A small brass roller guides a cable between the two side plates of a leg brace's joint. I need the piece on which it turns, and which keeps the plates apart there. We use 40 a year.

Measure from the inside face of the inner plate. The outer plate's inside face is at 12 mm. An M3 bolt passes through both plates and draws them together. The roller is 7 mm wide with a 5 mm reamed bore. Its groove is 5 mm wide and has to stay in line with a cable at 8 mm. The plates' ears are 10 mm wide at this point. The brace's lower link swings between the plates, from 0.5 to 4.5 mm. With the knee fully bent, its edge comes to 4.3 mm from the bolt's axis, under the rim of the roller, which is 14 mm across.

The cable bends by 17 degrees over the roller and carries up to 645 N, so the roller presses with about 190 N. It turns back and forth with every step, indoors, with a little grease.

The bolt must clamp something solid while the roller stays free, so this is a spacer and a journal in one, turned from stainless bar and faced to length. Brass runs well on it, and it does not rust beside the wearer.

It is 12 mm long, to match the gap between the plates. The journal is 4.95 mm, which leaves 0.05 mm in the roller's bore. The pressure is 190 N / (5 × 7 mm) = 5.4 MPa, light for greased brass.

The first 4.75 mm is a 7 mm shoulder. It leaves 7.25 mm for a 7 mm roller, so the roller has 0.25 mm of end play and its groove stays over the cable at 8 mm. The shoulder also gives the inner plate a broad seat and still lies inside the 10 mm ear. The bore is 3.2 mm for the M3 bolt, and a small chamfer on the journal's end leads the roller on.

The shoulder's side clears the link's edge by 0.8 mm, and its end stands 0.25 mm beyond the link's face at 4.5 mm. With a shoulder that ends level with that face, a roller that lies against it has no gap to the link, and can rub or catch on it when the knee is fully bent. The extra 0.25 mm holds the roller at least that far off the link.

The part in build123d (millimetres):

```python
"""Roller sleeve."""

from functools import cache
from build123d import *

CHEEK_GAP = 12
LINK_T, PLAY = 4, 0.5
PULLEY_Z = PLAY + LINK_T
SLEEVE_D = 5
SLEEVE_SHOULDER = 7
SHOULDER_END = PULLEY_Z + PLAY / 2  # beyond the link's face, to hold the roller off it


def turned(*profile):
    """The half section of a round piece, from points (diameter, z)."""
    with BuildSketch(Plane.XZ, mode=Mode.PRIVATE) as half:
        with BuildLine():
            Polyline([(d / 2, z) for d, z in profile], close=True)
        make_face()
    return half.sketch


SLEEVE_BORE = 3.2
SLEEVE = [(SLEEVE_D - 0.45, CHEEK_GAP), (SLEEVE_D - 0.05, CHEEK_GAP - 0.2), (SLEEVE_D - 0.05, SHOULDER_END), (SLEEVE_SHOULDER, SHOULDER_END), (SLEEVE_SHOULDER, 0)]


@cache
def make_roller_sleeve():
    with BuildPart() as sleeve:
        revolve(turned((SLEEVE_BORE, CHEEK_GAP), *SLEEVE, (SLEEVE_BORE, 0)), axis=Axis.Z)
    return sleeve.part


result = make_roller_sleeve()
```
